Cabin air in a drone station's cooler passes over the hot steel roof of another duct, and this layer keeps the two apart; 5,000 a year. From the middle of the roof, a hood encloses 420 x 90 mm; four 40 mm square cooling modules stand in a row along x at 47 mm pitch, with their tops 2.5 mm above the roof under a cold sink, and their leads leave toward -y. M4 button heads, 7.6 mm across, sit at (±115, ±30), M4 clamp screws pass at (±104.5, ±12), and sensors with leads are glued to the bare roof near (±116, -14). Condensate drains through 9 mm holes in the roof at (±122, 0).

The cold sink lies on the modules, 2.5 mm above the roof. The foam is exactly that thick: it fills the space without lifting the sink off its modules.

A flat sheet with openings is a die-cut part, so the shape follows what stands on the roof at no extra work. The outline is 419 x 89 mm, 0.5 mm inside the hood all round.

- One opening, 185 mm wide, takes all four modules. It runs out through the -y edge, so the leads lie flat.
- Bays beside it reach to x ±127, between y -36 and 5. They leave the roof bare for the sensors, clear the screws on that side and take in the drain holes with 0.5 mm to spare, which sets their ends and their +y edge.
- On the +y side, beside the modules, the sheet is closed but for 9 mm holes over the button heads and 6 mm holes for the clamp screws.

The part in build123d (millimetres):

```python
"""Duct insulation."""

import math
from functools import cache
from build123d import *

LIGHT_SHEET = 1.5  # roof of the tunnel, which is the hot duct; the modules stand level with its underside
TEC, TEC_T, TEC_PITCH, TECS = 40, 4, 47, 4
HOT_SCREWS, CLAMP_SCREWS = ([(x, y) for x in (-along, along) for y in (-across, across)] for along, across in ((115, 30), (104.5, 12)))
HOOD_X = 212
HOOD_Y = 47
HOOD_WALL = 2
INSULATION_T, LEAD_BAY = TEC_T - LIGHT_SHEET, (127, -36, 5)  # half length, y from, to: where sensors and leads lie on the tunnel


def sin(degrees):
    return math.sin(math.radians(degrees))


def tan(degrees):
    return math.tan(math.radians(degrees))


def outline(points):
    """A flat face through corners (a, b) or (a, b, radius)."""
    spots, turns = [Vector(p[0], p[1]) for p in points], []
    for k, (point, p) in enumerate(zip(points, spots)):
        r = point[2] if len(point) > 2 else 0
        a, b = (spots[k - 1] - p).normalized(), (spots[(k + 1) % len(spots)] - p).normalized()
        half = a.get_angle(b) / 2
        turns.append((p + a * (r / tan(half)), p + (a + b).normalized() * (r / sin(half) - r), p + b * (r / tan(half))) if r else (p,))
    edges = []
    for turn, following in zip(turns, turns[1:] + turns[:1]):
        if len(turn) == 3:
            edges.append(Edge.make_three_point_arc(*turn))
        if (following[0] - turn[-1]).length > 1e-6:
            edges.append(Edge.make_line(turn[-1], following[0]))
    face = Face(Wire(edges))
    return face if face.normal_at().Z > 0 else outline(points[::-1])


@cache
def make_duct_insulation():
    """Parts the cabin air from the hot roof of the tunnel; modules, sensors and leads lie in its bay."""
    x, y, nest, (end, low, high) = HOOD_X - HOOD_WALL - 0.5, HOOD_Y - HOOD_WALL - 0.5, ((TECS - 1) * TEC_PITCH + TEC) / 2 + 2, LEAD_BAY
    right = [(x, y, 4), (x, -y, 4), (nest, -y, 1), (nest, low, 1), (end, low, 1), (end, high, 1), (nest, high, 1), (nest, TEC / 2 + 1, 1)]
    with BuildPart() as sheet:
        with BuildSketch():
            add(outline(right + [(-p[0], *p[1:]) for p in right[::-1]]))
            for spots, d in ((HOT_SCREWS, 9), (CLAMP_SCREWS, 6)):
                with Locations(*[spot for spot in spots if spot[1] > high]):
                    Circle(d / 2, mode=Mode.SUBTRACT)
        extrude(amount=INSULATION_T)
    return sheet.part


result = make_duct_insulation()
```
